- Target for an inductive switch that tells a linear slide where home is. It rides on the carriage.
- Datum: carriage underside, and the slide's mid-plane.
- Fixing: two M3 threads in the underside, 7 mm apart along the travel, 33.5 mm from the mid-plane, 6.5 mm deep.
- Switch: upright sensing face 26 mm from the mid-plane, its 7 mm sensing spot centred 28 mm below the datum. Range 3 mm on mild steel; gap wanted 1.5 mm.
- The leading edge must lie 7 mm ahead of the point midway between the threads. It trips the switch 6 mm before the end stop, which gives up to 6.2 mm more; the signal must last all the way.
- A roller's rim comes within 12.5 mm behind that midpoint.
- Dry indoor air; 800 a year.

Inductive switches reach their full range only on steel. Aluminium would cut 3 mm to little more than 1 mm, short of the 1.5 mm gap. So this is 1 mm galvanised steel, laser-cut and bent once.

The 10 mm foot lies against the carriage with two 3.4 mm holes. They are 6 mm from the vane's outer face, which puts that face at 27.5 mm, 1.5 mm from the switch. The bend's inside radius of 1 mm stays clear of the screw heads.

The vane hangs 34 mm down, 6 mm past the centre of the sensing spot, so it covers the whole spot. Its width of 14 mm places the leading edge 7 mm ahead. It also outlasts the 6 + 6.2 mm of travel after the trip, so the signal holds even with the stop fully squeezed. The free corners are rounded to 1 mm.

CAD program (CadQuery, mm):

```python
"""Home flag. A bent steel vane for the home switch. Its foot is screwed to the carriage's underside.
Drawn upside down: the carriage's underside is z = 0, and +z points down. The vane's outer face is y = 0, 27.5 mm from the slide's mid-plane, and +y points away from the slide."""

import cadquery as cq

M3_CLEAR = 3.4
BLOCK_R = 1
FLAG_W = 14
FLAG_L = 34
FLAG_FOOT = 10
FLAG_T = 1
FLAG_R = 1
FLAG_HOLES = [(-3.5, 6), (3.5, 6)]

flag = (
    cq.Workplane("YZ")
    .moveTo(FLAG_R + FLAG_T, 0)
    .lineTo(FLAG_FOOT, 0)
    .lineTo(FLAG_FOOT, FLAG_T)
    .lineTo(FLAG_T + FLAG_R, FLAG_T)
    .tangentArcPoint((FLAG_T, FLAG_T + FLAG_R), relative=False)
    .lineTo(FLAG_T, FLAG_L)
    .lineTo(0, FLAG_L)
    .lineTo(0, FLAG_R + FLAG_T)
    .tangentArcPoint((FLAG_R + FLAG_T, 0), relative=False)
    .close()
    .extrude(FLAG_W / 2, both=True)
    .edges("(|Y and >Z) or (|Z and >Y)")
    .fillet(BLOCK_R)
)
holes = cq.Workplane("XY").pushPoints(FLAG_HOLES).circle(M3_CLEAR / 2).extrude(FLAG_T)

result = flag.cut(holes)
```
